Please draw the cover for the back of a prosthetic hand; 100 a year. It shields the controller board from knocks and rain. x counts from the wrist's axis toward the back of the hand, depth down from the middle of the wrist ring.

The chassis offers a flat face at x 8.5. Two M2.5 cap screws pass through it on the centre line at depths 48.5 and 74, into nuts in the palm cover, and their heads must not show. The board lies at x 9.8 to 11, with 8 mm clearances round both screws.

An oval key, 48 x 18 mm, sits on your outside, centred at depth 55.5, with its underside at x 21.2. Pressed, it works a switch that makes after 0.5 mm and must not be driven to its end at 1.2. The key has two hooks, 10 mm wide, at y ±6.4 and depth 58, which catch at x 16.4.

The palm cover meets you at x -5.5, with a 2 mm lap. At the top you end just under the wrist's flange, whose underside is at depth 13.

Four finger drives leave the hand through its lower end, at depth 85.5. Together they reach x 13 and y ±35.4 there. The thumb is on the side of negative y. Its rubber boot leaves through an oval opening, 46.6 mm wide and 51 high, that you share with the palm cover. The opening's axis passes through x -15, y -19.7 at depth 44, level, and points 42° from straight out of the palm toward the thumb's side.

The switch sets the most exact face. With the floor of the key's well at x 20.3, the key lands after 0.9 mm: past the 0.5 where the switch makes, short of the 1.2 where it would be crushed. A cup under the floor gives the hooks their edge at x 16.4, and a small notch in the well's rim takes a blade to prise the key out.

Rain gets past the key. It enters by the 0.2 mm gap round the key and by the notch, and if the hooks' opening in the floor, 13.2 x 10.4 mm, went right through, it would drip onto the switch and the board. So the cup is closed under the hooks. Pressed, they reach x 13.8, and its floor lies at 13.5.

Only the switch needs a way through. Its case is 6 mm square and its plunger ends at x 16.2, so a 6.8 mm square window rises between the hooks to that height. A polyurethane film, 0.1 mm thick and 9.4 x 10.2 mm, is glued over the window before the key goes in, and the key presses the switch through it. The film holds the plunger 0.1 mm down: the switch makes after 0.4 mm of the key's travel, and the key lands with the plunger at 1.0, still short of 1.2. That stretches the film by about 13%, which polyurethane bears easily. Silicone grease under the two screw heads keeps water out of their holes. At the well's end toward the wrist, the floor's rim stops at x 21.3 and the skin begins at about 21.4, which leaves a slit some 8 mm wide. A bead of epoxy, laid from inside before the cover is fitted, closes it.

The cup ends 1.5 mm above the board. The board's designer is asked to keep the parts under it, apart from the switch, below 1.2 mm, over 16.8 x 14 mm round the switch.

The key also hides the screws. Their heads sink into two 7.2 mm bosses that stand on the chassis, so tightening presses boss on metal and doesn't bend the skin.

That skin is 1.8 mm of PETG, printed on its seam with supports inside, then sanded and painted. A mould for this shape would not pay at 100 a year. At the seam the cover keeps the outer half of its wall over 2 mm, and the palm cover's inner half slides behind it with 0.1 mm of play.

The part in build123d (millimetres):

```python
"""Back cover."""

import functools
import math
from build123d import *

CUT = Mode.SUBTRACT
METRIC = {2: (0.4, 1.6, 2.2, 4.6), 2.5: (0.45, 2.05, 2.7, 5.8), 3: (0.5, 2.5, 3.2, 6.9), 4: (0.7, 3.3, 4.3, 9.2)}
HAND = [(-85.5, -15.5, 18, -37.8, 37.8, 3.3), (-83.5, -18, 18.9, -38.3, 38.3, 3.3), (-79, -20, 19.6, -38.6, 38.6, 3.2),
        (-65, -21, 21, -38.7, 38.3, 3.1), (-47, -22, 22.5, -38.7, 37.3, 2.9), (-35, -22.3, 23, -37.7, 35.8, 2.7),
        (-27, -22.7, 23.3, -35.3, 34.2, 2.4), (-21, -23, 23.3, -30.5, 30.3, 2.15), (-16.5, -23, 23.2, -25.5, 25, 2),
        (-13.1, -23, 23, -23.7, 23.5, 2)]
COVER_WALL, COVER_END, SEAM_X, SEAM_LAP = 1.8, 1.5, -5.5, 2
COVER_SCREWS, COVER_SEAT, COVER_BOSS = [(0, -48.5), (0, -74)], 14.5, 7.2  # y, z; under the key
KEY_L, KEY_W, KEY_Z = 48, 18, -55.5
KEY_WELL = (18.8, 20.3)
KEY_SWITCH_Z = -58
PRONG_W = 10
PRONG_Y = 6.4
PRONG_X = (16.4, 23.4)
PRONG_GAP = 0.2
CUP_FLOOR, PIT_Y = (12.5, 13.5), (4.8, 7.3)  # the cup under the key is closed below each hook
SWITCH_WINDOW, FILM_X = 6.8, 16.2  # a glued film, 0.1 thick, shuts the window over the switch
CHASSIS_X = (2, 8.5)
KNUCKLE_X = 2
FINGERS = {"index": (-27.75, -105, -3), "middle": (-9.25, -107, -1), "ring": (9.25, -107, 1), "little": (27.75, -105, 3)}
HEAD_X = (-13.3, 11)
HEAD_W = 17.4
HEAD_R = 6
BOOT_ROOT = (-15, -19.7, -44, 42, 0, 23.3, 25.5)


def sin(a):
    return math.sin(math.radians(a))


def cos(a):
    return math.cos(math.radians(a))


def outline(corners):
    """A face through corners (x, y) or (x, y, radius)."""
    points, ends = [Vector(c[0], c[1]) for c in corners], []
    for k, corner in enumerate(corners):
        p, r = points[k], corner[2] if len(corner) > 2 else 0
        a, b = (points[k - 1] - p).normalized(), (points[(k + 1) % len(points)] - p).normalized()
        half = a.get_angle(b) / 2
        back = r * cos(half) / sin(half)
        ends.append((p + a * back, p + (a + b).normalized() * (r / sin(half) - r), p + b * back) if r else (p, p, p))
    return closed(ends)


def closed(ends):
    """The face inside arcs (start, middle, end) and the lines between them."""
    edges = []
    for arc, after in zip(ends, ends[1:] + ends[:1]):
        if (arc[0] - arc[2]).length > 1e-6:
            edges.append(Edge.make_three_point_arc(*arc))
        if (arc[2] - after[0]).length > 1e-6:
            edges.append(Edge.make_line(arc[2], after[0]))
    return Face(Wire(edges))


def upright(face, z0, z1):
    return Solid.extrude(Pos(0, 0, z0) * face, (0, 0, z1 - z0))


def edgewise(face, x0, x1):
    """A view (y, z) extruded from x0 to x1."""
    return Solid.extrude(Plane.YZ.offset(x0) * face, (x1 - x0, 0, 0))


def oblong(x0, x1, y0, y1, r=0):
    return outline([(x0, y0, r), (x1, y0, r), (x1, y1, r), (x0, y1, r)])


def centred(w, h, r=0, x=0, y=0):
    return oblong(x - w / 2, x + w / 2, y - h / 2, y + h / 2, r)


def turned(profile):
    """Corners (diameter, z) revolved about z."""
    return Solid.revolve(Plane.XZ * outline([(c[0] / 2, *c[1:]) for c in profile]), 360, Axis.Z)


def hole(d, start, along, depth, point=0, sink=0):
    """Cuts a hole, with a drill's point or a 90 degree countersink if asked."""
    mouth = [(sink, 0), (d, (sink - d) / 2)] if sink else [(d, 0)]
    tip = d / 2 / math.tan(math.radians(point / 2)) if point else 0
    add(Plane(start, z_dir=along) * turned([(0, 0), *mouth, (d, depth), (0, depth + tip)]), mode=CUT)


def smooth(rows, z):
    """The sizes at z, on curves through the rows that never overshoot them."""
    k = min(max(sum(r[0] <= z for r in rows) - 1, 0), len(rows) - 2)
    rate = lambda j, i: (rows[j + 1][i] - rows[j][i]) / (rows[j + 1][0] - rows[j][0])

    def slope(j, i):
        p, q = rate(max(j - 1, 0), i), rate(min(j, len(rows) - 2), i)
        return 2 * p * q / (p + q) if p * q > 0 else 0

    h = rows[k + 1][0] - rows[k][0]
    t = min(max((z - rows[k][0]) / h, 0), 1)
    return [(1 - t) ** 2 * ((1 + 2 * t) * rows[k][i] + t * h * slope(k, i))
            + t * t * ((3 - 2 * t) * rows[k + 1][i] + (t - 1) * h * slope(k + 1, i)) for i in range(1, len(rows[0]))]


def steps(a, b, count):
    return [a + (b - a) * k / count for k in range(count + 1)]


def oval(z, x0, x1, y0, y1, n=2, count=32, start=170):
    """Points round a section; n is 2 for an ellipse, and more for a fuller one."""
    turns = steps(start, start + 360, count)[:-1]
    reach = [(abs(cos(a)) ** n + abs(sin(a)) ** n) ** (-1 / n) for a in turns]
    return [Vector(x0 + x1 + (x1 - x0) * r * cos(a), y0 + y1 + (y1 - y0) * r * sin(a), 2 * z) / 2 for a, r in zip(turns, reach)]


def loop(points):
    return Wire([Edge.make_spline(points, periodic=True, parameters=list(range(len(points) + 1)))])


def lofted(rings):
    return Solid.make_loft([loop(r) for r in rings])


def hand_section(z, wall=0):
    sizes, below, above = (smooth(HAND, z + dz) for dz in (0, -2.5, 2.5))
    lean = [min(math.hypot(1, (b - a) / 5), 1.5) for a, b in zip(below, above)]
    return [size + wall * k * sign for size, k, sign in zip(sizes, lean, (1, -1, 1, -1, 0))]


@functools.cache
def hand_body(wall=0, start=0):
    """The skin of the hand, or the room inside a wall, which is open at the wrist."""
    return lofted([oval(z, *hand_section(z, wall), start=130) for z in steps(HAND[0][0] + start, HAND[-1][0] + 0.2 * wall, 28)])


def boot_plane(fold):
    x, y, z, turn, tilt = fold[:5]
    return Plane((x, y, z), x_dir=(sin(turn), -cos(turn), 0), z_dir=(-cos(turn) * cos(tilt), -sin(turn) * cos(tilt), -sin(tilt)))


def boot_mouth():
    mouth = boot_plane(BOOT_ROOT)
    bore = Solid.extrude(mouth.offset(-14) * Face(Wire([Edge.make_ellipse(*BOOT_ROOT[5:])])), mouth.z_dir * 40)
    return bore & edgewise(oblong(-60, 30, -80, -10), -60, 4)


def key_outline(more=0):
    return centred(KEY_W + 2 * more, KEY_L + 2 * more, KEY_W / 2 + more, y=KEY_Z)


def prong_room(more=0):
    return centred(2 * (PRONG_Y + PRONG_GAP + more), PRONG_W + 2 * (PRONG_GAP + more), more, y=KEY_SWITCH_Z)


@functools.cache
def hand_shell():
    """Both covers as one, with a raised seat for the key and the openings for the drive housings and the boot."""
    y, z, fan = FINGERS["little"]
    reach = y + (z - HAND[0][0]) * sin(fan) + HEAD_W / 2 + 0.2
    with BuildPart() as shell:
        add(hand_body())
        loft([Plane.YZ.offset(17) * key_outline(5.8), Plane.YZ.offset(23.6) * key_outline(1.4)], ruled=True)
        add(hand_body(COVER_WALL, COVER_END), mode=CUT)
        heads = oblong(KNUCKLE_X + HEAD_X[0] - 0.2, KNUCKLE_X + HEAD_X[1] + 0.2, -reach, reach, HEAD_R - 0.3)
        add(upright(heads, -90, -80), mode=CUT)
        add(boot_mouth(), mode=CUT)
    return shell.part


with BuildPart() as cover:
    add(hand_shell())
    split(bisect_by=Plane.YZ.offset(SEAM_X))
    rebate = edgewise(centred(100, 200), SEAM_X - 1, SEAM_X + SEAM_LAP + 0.2)
    add(rebate & hand_body(COVER_WALL / 2 - 0.05, 5), mode=CUT)
    add(edgewise(key_outline(1.3), KEY_WELL[0], KEY_WELL[1] + 1))
    add(edgewise(key_outline(0.2), KEY_WELL[1], 30), mode=CUT)
    add(edgewise(prong_room(1.8), CUP_FLOOR[0], KEY_WELL[0]))  # a cup that keeps rain off the board
    add(edgewise(prong_room(), FILM_X, 30), mode=CUT)
    for s in (-1, 1):  # pits with an edge that the key's hooks catch under
        pit = centred(PIT_Y[1] - PIT_Y[0], PRONG_W + 2 * PRONG_GAP, 0, s * sum(PIT_Y) / 2, KEY_SWITCH_Z)
        add(edgewise(pit, CUP_FLOOR[1], PRONG_X[0]), mode=CUT)
    add(edgewise(centred(SWITCH_WINDOW, SWITCH_WINDOW, 0.5, y=KEY_SWITCH_Z), 10, FILM_X + 1), mode=CUT)
    add(edgewise(centred(2, 4, 0.5, KEY_W / 2, KEY_SWITCH_Z), KEY_WELL[1], 30), mode=CUT)  # notch for a blade
    for y, z in COVER_SCREWS:  # bosses that stand on the chassis
        add(Solid.make_cylinder(COVER_BOSS / 2, KEY_WELL[0] - CHASSIS_X[1], Plane((CHASSIS_X[1], y, z), z_dir=(1, 0, 0))))
        hole(METRIC[2.5][2], (CHASSIS_X[1], y, z), (1, 0, 0), 20)
        hole(4.8, (COVER_SEAT, y, z), (1, 0, 0), 10)

result = cover.part
```
